A toy bee's tail lights up, and we need the lens. It sits in a round opening, 35.9 mm across, in a 1.5 mm end wall that is split through the opening's centre, so the two body halves close round the lens. Behind that wall is a groove 1.7 mm wide at its narrowest and 38.8 mm across.

Three 5 mm LEDs, 7 mm apart, face outward with their tips about level with the groove. Their light should sparkle over the whole lens, and the single lamps shouldn't stand out. The lens may stand up to 20 mm proud of the wall. Children will drop the toy and pull at the lens with up to 90 N, and it must neither splinter nor come out. 100,000 a year.

The lens must be clear and survive drops, which points to polycarbonate; clear polystyrene would splinter. It is injection moulded and pulled along its axis.

Outside, rings of flat triangular facets on an 18.2 mm radius break up the three lamps. Inside, a plain sphere of 16.3 mm radius keeps the core simple and leaves a wall of about 1.4 to 1.9 mm. The dome stands about 15 mm proud.

A flange 38.4 mm across and 1.3 mm thick lies in the groove, so the closing body halves hold the lens without screw or glue. It overlaps the opening by 1.25 mm all round. A 90 N pull shears about 147 mm² of flange, at 0.6 MPa. The short round skirt between flange and facets is 35.6 mm across, 0.3 mm less than the opening, and has draft.

CAD program (CadQuery, mm):

```python
"""Tail dome: the lens, drawn where it sits in the toy.

x points forward, y to the bee's left, z up; the origin lies on the floor under the bee.
The opening's centre is at y = 0, z = 45, the end wall's outer face at x = -115.5, and the lens bulges toward -x.
"""

import math
import cadquery as cq

WALL = 1.5
DRAFT = 0.7
DOME_Z, DOME_R, DOME_X, DOME_FLANGE_R = 45, 17.8, -112.2, 19.2
DOME_FLANGE_X = (-113.6, -112.3)
DOME_FACETS = [(14, 76), (14, 60), (14, 44), (14, 29), (7, 14)]  # corners in a ring, its angle from the tip


def slope(angle):
    return math.tan(math.radians(angle))


def facet(points):
    return cq.Face.makeFromWires(cq.Wire.makePolygon(points, close=True))


def make_tail_dome():
    radius, rings = DOME_R + 0.4, []
    for k, (count, angle) in enumerate(DOME_FACETS):
        r, x = radius * math.sin(math.radians(angle)), DOME_X - radius * math.cos(math.radians(angle))
        ring = []
        for i in range(count + 1):
            a = (i + k % 2 / 2) / count
            ring.append((a, cq.Vector(x, r * math.cos(math.tau * a), DOME_Z + r * math.sin(math.tau * a))))
        rings.append(ring)

    facets = [facet([p for _, p in rings[0][:-1]])]
    for outer, inner in zip(rings, rings[1:]):
        i = j = 0
        while i < len(outer) - 1 or j < len(inner) - 1:
            step_outer = j == len(inner) - 1 or (
                i < len(outer) - 1 and outer[i][0] + outer[i + 1][0] <= inner[j][0] + inner[j + 1][0]
            )
            facets.append(facet([outer[i][1], inner[j][1], outer[i + 1][1] if step_outer else inner[j + 1][1]]))
            i, j = i + step_outer, j + (not step_outer)
    tip = cq.Vector(DOME_X - radius, 0, DOME_Z)
    facets += [facet([a, b, tip]) for (_, a), (_, b) in zip(rings[-1], rings[-1][1:])]
    lens = cq.Solid.makeSolid(cq.Shell.makeShell(facets))

    back, front = DOME_FLANGE_X
    end = rings[0][0][1].x
    base = (
        cq.Workplane("XY", origin=(0, 0, DOME_Z))
        .polyline([
            (front, 0),
            (front, DOME_FLANGE_R),
            (back, DOME_FLANGE_R),
            (back, DOME_R),
            (end, DOME_R - (back - end) * slope(DRAFT)),
            (end, 0),
        ])
        .close()
        .revolve(360, (0, 0, 0), (1, 0, 0))
    )
    hollow = cq.Workplane("XY", origin=(DOME_X, 0, DOME_Z)).sphere(DOME_R - WALL)
    return cq.Workplane(obj=lens).union(base).cut(hollow)


result = make_tail_dome()
```
